Each side of our ball-shaped cat robot has a round opening, half in the upper shell and half in the lower. Please design the cap that fills it and covers the seam there.

Measure from the ball's centre along the opening's axis. The shells have a radius of 47.5 mm outside and 45.5 inside, and the opening's radius is 16.6. Behind it, six ribs, three in each shell, end 40.45 mm from the centre; they start 11.5 mm above and below the axis. The lower shell has an upright key, 1.3 mm wide, whose top is 16.8 mm below the axis. The cap is dropped into the lower shell before the upper one closes over it. It should carry an upright mark that can't turn. The robot may fall half a metre onto this side. Two per robot, 60,000 a year.

Since the shells close around the cap, it can be trapped without screws or glue. It is an ABS moulding with a flange of 18 mm radius, wider than the 16.6 mm opening, so it can't come out.

The flange's back lies 40.55 mm from the centre, at most 0.1 mm off the six ribs. In a fall on the side, the cap moves that far and then bears on the ribs, instead of prying the shells apart. The visible disc follows the ball's 47.5 mm radius and has 0.1 mm of play in the opening. It is hollowed from behind to 1.8 mm.

The mark is an upright groove, 15.8 × 1.7 mm and 0.65 mm deep, which leaves 1.15 mm of wall. A notch 1.6 mm wide in the flange drops over the shell's key and keeps the groove upright. There is a second notch opposite, so the cap goes in either way up. The mould parts behind the flange and is gated there, out of sight.

The model, in CadQuery:

```python
"""Side cap. The origin is the ball's centre; z runs outward along the opening's axis, and y is up in the robot."""

import math

import cadquery as cq

BALL_R = 47.5
PLAY = 0.1
CAP_R, CAP_T, GROOVE_L, GROOVE_W, GROOVE_DEPTH = 16.6, 1.8, 15.8, 1.7, 0.65
CAP_FLANGE_R, CAP_FLANGE_X, CAP_FLANGE_T, CAP_KEY_W = 18, 40.55, 1.15, 1.3


def ball(r):
    """A sphere with its poles on the y axis and its seam towards -z, clear of the cap's front."""
    return cq.Workplane(cq.Plane((0, 0, 0), (0, 0, -1), (0, -1, 0))).sphere(r)


def cap_groove():
    groove = (
        cq.Workplane("XY", origin=(0, 0, CAP_FLANGE_X))
        .slot2D(GROOVE_L, GROOVE_W, 90)
        .extrude(10)
        .cut(ball(BALL_R - GROOVE_DEPTH))
    )
    return groove.faces("%SPHERE").edges().fillet(GROOVE_DEPTH - 0.05)


def domed_plug(r0, r1, dome_r):
    """A plug that tapers from r0 at the flange towards r1 at BALL_R, and ends in a dome about the origin."""
    dx, dz = r1 - r0, BALL_R - CAP_FLANGE_X
    # where the tapered side meets the dome
    a = dx**2 + dz**2
    b = r0 * dx + CAP_FLANGE_X * dz
    c = r0**2 + CAP_FLANGE_X**2 - dome_r**2
    t = (-b + math.sqrt(b**2 - a * c)) / a
    x, z = r0 + t * dx, CAP_FLANGE_X + t * dz
    half = math.atan2(x, z) / 2
    return (
        cq.Workplane("XZ")
        .moveTo(0, CAP_FLANGE_X)
        .lineTo(r0, CAP_FLANGE_X)
        .lineTo(x, z)
        .threePointArc((dome_r * math.sin(half), dome_r * math.cos(half)), (0, dome_r))
        .close()
        .revolve(360, (0, 0), (0, 1))
    )


edge_r = CAP_R - PLAY
outside = domed_plug(edge_r + 0.03, edge_r - 0.08, BALL_R).faces("%CONE").edges(">Z").fillet(0.35)
inside = domed_plug(edge_r - 1.4, edge_r - 1.7, BALL_R - CAP_T)

flange = cq.Workplane("XY", origin=(0, 0, CAP_FLANGE_X)).circle(CAP_FLANGE_R).extrude(CAP_FLANGE_T)
keys = (
    cq.Workplane("XY", origin=(0, 0, CAP_FLANGE_X))
    .rarray(1, 2 * (CAP_R + 1.1), 1, 2)
    .rect(CAP_KEY_W + 3 * PLAY, 2)
    .extrude(CAP_FLANGE_T)
)

result = outside.union(flange).cut(inside).cut(keys).cut(cap_groove())
```
